Three switch poles of a 240 V, 200 A busway plug stand on this insulator, close to their arcs, above an earthed pan. Measure x from the middle pole and y from the blades' axis; poles are 62 apart. Copper rests 40 above the pan. At 22 right of each pole, M6 bolts rise at y −30, 63 and 79, their heads under the copper and out of reach; others hold the copper down at y 0 and 95. At y 71 a conductor 30 wide, with fingers 16 across, drops through, into a sleeve up to 29 x 42 that rises 12.5 above the pan. In front, the fuse bodies reach back to y −47 and hang 13 below the copper. M5 pan nuts: x −91.5 and 114.5, y −30 and 102. The arc cover is screwed down at x −89.5 and 112.5, y 56; its 12 mm blade slots, at y 42, need closing to 15 high. Arc cheeks have tenons 1.5 x 8 at 10.75 either side of each pole, y 95. Blade drag totals about 7 N m. Between y ±22, stay within x −101 to 112. 1,200 a year.

Arcs, warm copper and live metal over an earthed pan call for a thermoset, so the base is compression moulded in BMC. All its details draw straight up or down, the walls with 1° of draft, so the mould needs no side cores.

It is a 5 mm deck on walls from 4 mm thick, cored from below, because a solid block 40 mm high would cure slowly and unevenly.

- **Joints:** hexagon pockets, 10.5 mm across flats, keep the bolt heads from turning. Each head bears directly on the copper, so no plastic is squeezed in a current joint. Plain holes take the bolts that hold the copper down.
- **Conductors:** slots of 18 x 31 mm pass each one with its fingers already fitted.
- **Between poles:** two barriers 20 mm high add 40 mm to the surface path straight over them. They stop level with the copper's front edge, so round that end the path is only 38 mm from copper to copper, still above the 32 mm of North American practice at 240 V. Behind the barriers it falls short: from one conductor's edge, 31 mm right of its pole, to the next in its slot, 2 mm left of its own, is 62 − 31 − 2 = 29 mm, and the arc cover's wall between them only rests on the deck. A rib 3 mm wide and 3 mm high must be added 36.5 mm right of the left and middle poles, from y 44 to 105; the path over it is then 29 + 6 = 35 mm.
- **Arc cover:** sills 15 mm high close its blade slots at the bottom, and two posts with 4.1 mm holes take its tapping screws.

The model, in build123d:

```python
"""Line base. The middle pole is at x 31, the blades' axis at y 120 and the pan at z 0."""

from build123d import *

PILOT = 4.1
SCREW_CLEAR = 5.8
M6_CLEAR = 6.6
DRAFT = 1
PITCH = 62
NEUTRAL_X, *POLES = STABS = [(i - 1.5) * PITCH for i in range(4)]
BASE_H, DECK_T, BASE_WALL = 40, 5, 4
AXIS_Y = 120
STAB_Y = AXIS_Y + 71
STRAP_W = 30
STUD_X, JOINT_STUDS, STRAP_BOLT, BARRIER_X = 22, (-8, 8), 24, 42.5
LINE_STUD_Y = 90
LINE_X, LINE_FRONT, LINE_REAR = POLES[1] + BARRIER_X - PITCH / 2, 75, 231
BASE_W = 3 * PITCH + BASE_WALL
LINE_SCREWS = [(LINE_X + x, y) for x in (-103, 103) for y in (90, 222)]
ARC_W = 20
CHEEK_T, TENON, TENON_Y = 1.5, 8, 95
CHEEKS = [x + side * (ARC_W + CHEEK_T) / 2 for x in POLES for side in (-1, 1)]
SHIELD_SCREWS = [(LINE_X + x, AXIS_Y + 56) for x in (-101, 101)]
SILL_Y, SILL_H = 44.5, 15


def base_block(length, height, rows, screws, ear_w, ear_t, studs):
    """A deck on walls, with a cell under each pole, an ear at each screw, and a blind pocket that keeps each stud's head from turning."""
    cell, deck = (length - BASE_WALL) / rows, Plane.XY.offset(height)
    with BuildPart() as block:
        with BuildSketch():
            RectangleRounded(BASE_W, length, 3)
        extrude(amount=height, taper=DRAFT)
        with BuildSketch(), Locations(screws):
            RectangleRounded(22, ear_w, 2)
        extrude(amount=ear_t, taper=DRAFT)
        with BuildSketch(), GridLocations(PITCH, cell, 3, rows):
            RectangleRounded(PITCH - BASE_WALL, cell - BASE_WALL, 3)
        extrude(amount=height - DECK_T, taper=DRAFT, mode=Mode.SUBTRACT)
        with BuildSketch(), Locations(screws):
            Circle(SCREW_CLEAR / 2)
        extrude(amount=ear_t, taper=-DRAFT, mode=Mode.SUBTRACT)
        with BuildSketch(deck), Locations(studs):
            Rectangle(17, 17)
        extrude(amount=-10, taper=DRAFT)
        with BuildSketch(deck), Locations(studs):
            RegularPolygon(5.25, 6, major_radius=False)
        extrude(amount=-6.9, taper=DRAFT, mode=Mode.SUBTRACT)
        with Locations(deck), Locations(studs):
            Hole(7.3, 1.3)
    return block.part


middle = (LINE_FRONT + LINE_REAR) / 2
studs = [(x + STUD_X - LINE_X, y - middle) for x in POLES for y in (LINE_STUD_Y, *[STAB_Y + s for s in JOINT_STUDS])]
block = base_block(LINE_REAR - LINE_FRONT, BASE_H, 2, [(x - LINE_X, y - middle) for x, y in LINE_SCREWS], 11.5, BASE_WALL, studs)
deck = Plane.XY.offset(BASE_H)
with BuildPart() as base:
    with Locations((LINE_X, middle)):
        add(block)
    with BuildSketch(), Locations(SHIELD_SCREWS):
        RectangleRounded(18, 13, 2)
    extrude(amount=BASE_H, taper=DRAFT)
    with BuildSketch(deck), Locations([(x + BARRIER_X, AXIS_Y - 2) for x in POLES[:2]]):
        RectangleRounded(BASE_WALL, 80, 1)
    extrude(amount=20, taper=DRAFT)
    with BuildSketch(deck), Locations([(x, AXIS_Y + SILL_Y) for x in POLES]):
        RectangleRounded(18, 3, 1)  # sills close the arc cover's slots under the blades
    extrude(amount=SILL_H, taper=DRAFT)
    with BuildSketch(deck):
        with Locations([(x, STAB_Y) for x in POLES]):
            Rectangle(18, STRAP_W + 1)
        with Locations([(x, AXIS_Y + TENON_Y) for x in CHEEKS]):
            Rectangle(CHEEK_T + 0.4, TENON + 0.4)
    extrude(amount=-DECK_T, taper=DRAFT, mode=Mode.SUBTRACT)
    with Locations([(x + STUD_X, y) for x in POLES for y in (AXIS_Y, STAB_Y + STRAP_BOLT)]):
        Hole(M6_CLEAR / 2)
    with Locations(deck), Locations(SHIELD_SCREWS):
        Hole(PILOT / 2, 12)

result = base.part
```
